- Road wheel for a small toy car: two are driven, and one is fixed on the front rod.
- Datum: the axle's line, and z = 0 at the wheel's inner edge, positive outward.
- The axle is 2 mm steel with a straight knurl. At the rear a 3.5 mm collar ends at z 0 and the shaft runs on to z 8.5. At the front the rod's tip, at z 5.5, should be flush with the hub, and a 4 mm tube round the rod ends at z −0.3.
- The axle's middle is 27.5 above the floor.
- Room: rivet heads on the body wall reach z −2.3; a mudguard edge at z 14.5, its arch 29.3 from the axle.
- Pushed on by a child with at most 80 N, no glue.
- Torque: 0.04 N m at stall. Smooth indoor floors.
- 150,000 a year.

At 150,000 a year this is a moulding, and black polypropylene is tough and cheap. The axle height sets the diameter at 55 mm. The tread is 11 mm wide, inside the mudguard.

The hub is 5.5 mm long, flush with the front rod's tip. Its bore is 1.97 mm, a press of 0.03 mm, which I estimate at 65 N; that needs a test. At stall the grip must carry 0.04/0.001 = 40 N round the axle, and the knurl does that. A small chamfer at the inner edge leads the axle in.

The wheel is thin-walled, about 1.5 mm, with a dished web. Eighteen swept slots go straight through it, and eighteen tread notches open toward the outer face, so two mould halves form everything without slides. The halves shut on each other inside the notches, so the tread's inner face leans 3° there. The notches stop short of the inner edge and leave a closed ring. Eight 2 mm holes surround the hub.

The part in build123d (millimetres):

```python
"""Wheel."""

from math import cos, radians, sin, tan
from build123d import *

WHEEL_R = 27.5
AXLE_D = 2
WHEEL_W = 11
WHEEL_WALL = 1.5
SHUT_OFF = 3  # lean of the tread's inner face, where the mould's halves shut on each other in the notches
SPOKES = 18  # and as many tread fingers
RIM_R, RIM_Z = 21.4, 5  # where the dished web meets the rim
DISC_R, DISC_Z, DISC_STEP = 8.2, 3, 0.6
HUB_D, HUB_L = 4.6, 5.5
HUB_BORE = AXLE_D - 0.03  # goes on by hand with about 65 N; the axle's straight knurl carries the torque
HUB_HOLES, HUB_HOLE_D, HUB_HOLE_R = 8, 2, 5.4
NOTCH_W, NOTCH_OUTER_Z, NOTCH_INNER_Z = 4.2, 2.2, 6.6
SLOT = ((10, 0), (15, -3.5), (19.5, -16))  # radius and angle along a swept slot
SLOT_END_W, SLOT_W = 1.2, 2.1


def polar(r, angle):
    return Vector(r * cos(radians(angle)), r * sin(radians(angle)))


def wheel_underside():
    """The wheel's inner face as (r, z), from the hub to the inner edge of the tread."""
    web, rim = DISC_Z - DISC_STEP - WHEEL_WALL, RIM_R + WHEEL_WALL
    shoulder = (WHEEL_R - WHEEL_WALL - (WHEEL_W - 4.5) * tan(radians(SHUT_OFF)), WHEEL_W - 4.5)
    with BuildLine() as line:
        Polyline((HUB_D / 2, 0), (HUB_D / 2 + 0.05, DISC_Z - 1.9), (DISC_R - 1, DISC_Z - 1.9), (DISC_R, web), (rim - 0.2, RIM_Z - WHEEL_WALL + 0.3),
                 (rim + 0.4, WHEEL_W - 2.6))
        ThreePointArc((rim + 0.4, WHEEL_W - 2.6), (rim + 1.1, WHEEL_W - 1.8), (rim + 2, WHEEL_W - 2))
        RadiusArc((rim + 2, WHEEL_W - 2), shoulder, 5.5)
        Line(shoulder, (WHEEL_R - WHEEL_WALL, 0))
    return line.line


def tread_notch(bottom):
    """A U that opens toward the wheel's outer face, with 2 degrees of draft."""
    half = lambda z: NOTCH_W / 2 + (z - WHEEL_W / 2) * tan(radians(2))
    start, top = bottom + NOTCH_W / 2 - 0.1, WHEEL_W + 1
    with BuildSketch(Plane.YZ) as notch:
        with BuildLine():
            Polyline((-half(start), start), (-half(top), top), (half(top), top), (half(start), start))
            ThreePointArc((half(start), start), (0, bottom + 0.2), (-half(start), start))
        make_face()
    return notch.sketch


bore = HUB_BORE

with BuildPart() as wheel:
    with BuildSketch(Plane.XZ):
        with BuildLine():
            add(wheel_underside())
            Polyline((WHEEL_R - WHEEL_WALL, 0), (WHEEL_R, 0), (WHEEL_R - 0.15, WHEEL_W - 4.5))
            RadiusArc((WHEEL_R - 0.15, WHEEL_W - 4.5), (RIM_R + 3, WHEEL_W - 0.1), -5)
            RadiusArc((RIM_R + 3, WHEEL_W - 0.1), (RIM_R + 0.5, WHEEL_W - 1.8), -2)
            Polyline((RIM_R + 0.5, WHEEL_W - 1.8), (RIM_R, RIM_Z), (DISC_R + 0.2, DISC_Z - DISC_STEP), (DISC_R, DISC_Z), (HUB_D / 2, DISC_Z),
                     (HUB_D / 2 - 0.2, HUB_L),
                     (bore / 2, HUB_L), (bore / 2, 0.5), (bore / 2 + 0.3, 0), (HUB_D / 2, 0))
        make_face()
    revolve(axis=Axis.Z)
    # tread: deep notches in the outer wall, shallow ones in the inner
    split_r = RIM_R + WHEEL_WALL + 0.7
    deep = extrude(Pos(split_r) * tread_notch(NOTCH_OUTER_Z), WHEEL_R + 1 - split_r, dir=(1, 0, 0), mode=Mode.PRIVATE)
    shallow = extrude(Pos(split_r) * tread_notch(NOTCH_INNER_Z), 4, dir=(-1, 0, 0), mode=Mode.PRIVATE)
    with PolarLocations(0, SPOKES):
        add(deep + shallow, mode=Mode.SUBTRACT)
    # swept slots between the spokes
    a, b, c = (polar(*p) for p in SLOT)
    path = Edge.make_three_point_arc(a, b, c)
    across = [(path % s).rotate(Axis.Z, 90) * w / 2 for s, w in ((0, SLOT_END_W), (0.5, SLOT_W), (1, SLOT_END_W))]
    with BuildSketch(mode=Mode.PRIVATE) as slot:
        with BuildLine():
            for s in (1, -1):
                ThreePointArc(a + across[0] * s, path @ 0.5 + across[1] * s, c + across[2] * s)
            ThreePointArc(a + across[0], a - (path % 0) * SLOT_END_W / 2, a - across[0])
            ThreePointArc(c + across[2], c + (path % 1) * SLOT_END_W / 2, c - across[2])
        make_face()
    with BuildSketch():
        with PolarLocations(0, SPOKES):
            add(slot.sketch)
        with PolarLocations(HUB_HOLE_R, HUB_HOLES):
            Circle(HUB_HOLE_D / 2)
    extrude(amount=WHEEL_W, dir=(0, 0, 1), mode=Mode.SUBTRACT)

result = wheel.part
```
